Close a short gap in a walkway guard, at knee height and at the top.

- Neighbours: two upright posts, 38 mm square, aluminium 6061-T6, 333 mm between centres, so 295 mm between their faces. A 3 mm plate, 38 mm square, lies on top of each post and closes it; its upper face is 1,073 mm above the floor.
- Heights of the two centrelines: 519 and 1,051 mm above the floor.
- Load: 890 N at mid-length, sideways or down.
- Hands slide along it, so there should be no step at the posts.
- Outdoors in salt spray; no water may collect.
- 12 a year.

Over so short a gap strength hardly matters, so I choose for a smooth joint and low weight. Box tube 38 mm square has the same outside as the posts, so its sides run flush into theirs and the weld can go all round. On top of the upper rail a plain weld would leave a step: the rail ends at 1,051 + 19 = 1,070 mm, and the posts' closing plates stand 3 mm above it, where a sliding hand would meet their edges. So once the plates are on, I have the weld there built up to the top of each and dressed to a slope about 10 mm long. The wall is 3.2 mm: 890 x 295 / 4 / 4,770 = 14 MPa, far below the 66 I allow beside a weld.

It is sawn square from 6061-T6 to 295 mm, the distance between the post faces, and needs no notching. One 5 mm hole in the underside, 60 mm from an end, vents the tube while it is welded and drains it afterwards. A flat bar would also be strong enough, but has sharp edges to grip.

CAD program (CadQuery, mm):

```python
"""Stub rail."""

import cadquery as cq

LIGHT = 38
SMALL = (LIGHT, LIGHT, 3.2)
VENT = 5
VENT_AT = 60
TRACK_YS = (2300, 4630)
HINGE_YS = (2760, 4208)
TRACK_POST_YS = (TRACK_YS[0] - 165, TRACK_YS[0] + 165)
LEFT_POST_YS = [y + LIGHT for y in HINGE_YS]

stock = SMALL
length = LEFT_POST_YS[0] - TRACK_POST_YS[1] - LIGHT  # on top of the upper rail, each end's weld is built up 3 to the post's closing plate and dressed to a slope 10 long

w, h, wall = stock
tube = (
    cq.Workplane("YZ")
    .rect(w, h)
    .rect(w - 2 * wall, h - 2 * wall)
    .extrude(length)
)
vent = cq.Workplane("XY", origin=(VENT_AT, 0, -h / 2)).circle(VENT / 2).extrude(wall)

result = tube.cut(vent)
```
